Joins a 48 mm wheel to a gearmotor shaft in a small indoor robot. All positions are from the shaft's end, outward positive. The shaft is 4 mm thick with a 0.5 mm chamfer at its end and a flat 1.5 mm from its axis over the last 13.5 mm, and the motor's screw heads reach to −14.4 mm. The PA6 wheel's bore is 8.1 mm round with two flats 6.5 mm apart, and runs from −0.05 to +16.05 mm; on the motor's side it opens into a recess 14.3 mm across. A cap is drawn against this part's outer end by an M3 screw that reaches 7 mm in. The part must pass 0.48 N m and carry 29 N at +14 mm, survive knocks along the axle, and let the wheel come off without disturbing the shaft joint.

Bore, wheel seat and thread must share one axis, so the hub is turned from 6061 bar, with the flats milled afterwards.

- **Shaft end:** the 4 mm bore is 12.55 mm deep and its flat floor stops on the shaft's end. Knocks go into the shaft, and the hub stays 1.85 mm clear of the screw heads. An M3 set screw bears on the flat, through a 13 mm body that gives it 4.5 mm of thread.
- **Wheel end:** an 8 mm spigot with flats 6.4 mm apart drives the wheel and lets it slide off. It seats the cap on metal, so that the plastic wheel carries none of the screw's preload. For this it is 16.4 mm long, 0.3 mm longer than the wheel's bore: PA6 grows by some 0.6%, here 0.1 mm, as it takes up moisture, so on a spigot of just 16.1 mm the cap would clamp the plastic. That leaves 0.2 mm for the wheel's moulding tolerances, and gives a dry wheel 0.3 mm of end play. A 1 mm lead helps the wheel on.
- **Strength:** where the spigot meets the body, even a plain 6.4 mm ring round the bore sees only 29 × 14 / 22.5 mm³ = 18 MPa.

CAD program (CadQuery, mm):

```python
"""Hub. The motor's end is on z = 0, and the shaft's end, from which the brief measures, at z = 12.55; the set screw and one flat face +y."""

import cadquery as cq

WHEEL_OUT = 101
ROW_PITCH = 12.1
RECESS_FLOOR = 2
HUB_D, HUB_L = 13, 12.5
SPIGOT_D = 8
SPIGOT_AF = 6.4
SPIGOT_LEAD = 1
HUB_DRILL, HUB_UNREAMED = 3.8, 0.3  # a flat drill leaves the bore's floor, and the reamer stops short of it
HUB_THREAD_L, TAP_DRILL_L, DRILL_POINT, THREAD_MOUTH = 9, 10.5, 0.3, 3.4  # M3
SET_SCREW_AT = 4
HUB_CHAMFER = 0.4
WHEEL_BORE_L = ROW_PITCH + 2 * RECESS_FLOOR
SPIGOT_PROUD = 0.3  # beyond the wheel's bore, to keep the screw's preload off the plastic when it swells
SPIGOT_L = WHEEL_BORE_L + SPIGOT_PROUD
HUB_OUT = WHEEL_OUT - WHEEL_BORE_L / 2 - HUB_L
MOTOR_OUT = 74
SHAFT_D = 4
SHAFT_L = 19
HUB_BORE_L = MOTOR_OUT + SHAFT_L - HUB_OUT  # the hub stops on the shaft's end, clear of the motor screws
M3_DRILL = 2.5

length, c, reamed = HUB_L + SPIGOT_L, HUB_CHAMFER, HUB_BORE_L - HUB_UNREAMED
hub = (
    cq.Workplane("XZ")
    .polyline([
        (SHAFT_D / 2 + c, 0), (HUB_D / 2 - c, 0), (HUB_D / 2, c), (HUB_D / 2, HUB_L - c), (HUB_D / 2 - c, HUB_L), (SPIGOT_D / 2, HUB_L),
        (SPIGOT_D / 2, length - SPIGOT_LEAD), (SPIGOT_D / 2 - SPIGOT_LEAD, length), (THREAD_MOUTH / 2, length), (1.5, length + 1.5 - THREAD_MOUTH / 2),
        (1.5, length - HUB_THREAD_L), (M3_DRILL / 2, length - HUB_THREAD_L), (M3_DRILL / 2, length - TAP_DRILL_L), (0, length - TAP_DRILL_L - DRILL_POINT * M3_DRILL),
        (0, HUB_BORE_L), (HUB_DRILL / 2, HUB_BORE_L), (HUB_DRILL / 2, reamed), (SHAFT_D / 2, reamed), (SHAFT_D / 2, c),
    ])
    .close()
    .revolve(360, (0, 0), (0, 1))
)
flats = (
    cq.Workplane("XY", origin=(0, 0, HUB_L))
    .pushPoints([(0, side * (SPIGOT_AF + SPIGOT_D) / 2) for side in (-1, 1)])
    .rect(SPIGOT_D, SPIGOT_D)
    .extrude(SPIGOT_L)
)
set_screw = cq.Workplane("XZ", origin=(0, 0, SET_SCREW_AT)).circle(1.5).extrude(-HUB_D)  # M3

result = hub.cut(flats).cut(set_screw)
```
